- Holds the screwed lid of a belt case at its set distance from the case's 6 mm top plate, to which the post is welded.
- Distance from plate to lid: 59 mm.
- Lid: 3 mm steel, 6.6 mm holes, M6 × 20 screws, removed for belt service.
- At the tightest place the post's centre lies 10.8 mm from the belt's back and 11 mm from the case wall.
- Six posts share about 4 kg of lid and brush gear, which swings with the machine.
- Inside is dry but dusty.
- 360 a year.

Space beside the belt sets the diameter. A 12 mm bar leaves 4.8 mm to the belt and 5 mm to the wall, and still has 3 mm of metal round an M6 thread. The load of under 1 kg per post doesn't matter.

Bright S235 bar welds well and needs no turning on its outside. It is sawn, then one end is faced to bring the length to 59 mm and tapped. Facing matters because the six ends together form the lid's seat.

The thread is 20 mm deep. An M6 × 20 screw through the 3 mm lid enters 17 mm, so it clamps before it bottoms and stands up to repeated opening. A small chamfer marks the tapped end; the other stays plain for the weld.

CAD program (OpenSCAD, mm):

```openscad
// Lid post.

$fn = 96;

HOUSING_FOOT = -400;
FOOT_T = 6;
SHEET_T = 3;
CASE_BOTTOM = -468;
WALL_TOP = HOUSING_FOOT - FOOT_T;
WALL_FOOT = CASE_BOTTOM + SHEET_T;
POST_D = 12;
POST_THREAD = 20;
eps = 0.01;

// A round piece from half its section: [diameter, height] corners.
module turned(points) {
    rotate_extrude()
        polygon([for (p = points) [p[0] / 2, p[1]]]);
}

POST_L = WALL_TOP - WALL_FOOT;
POST = [[POST_D - 1, 0], [POST_D, 0.5], [POST_D, POST_L]];

module post() {
    difference() {
        turned(concat([[0, 0]], POST, [[0, POST_L]]));
        translate([0, 0, -eps])
            cylinder(d = 6, h = POST_THREAD + 4 + eps);  // M6
    }
}

post();
```
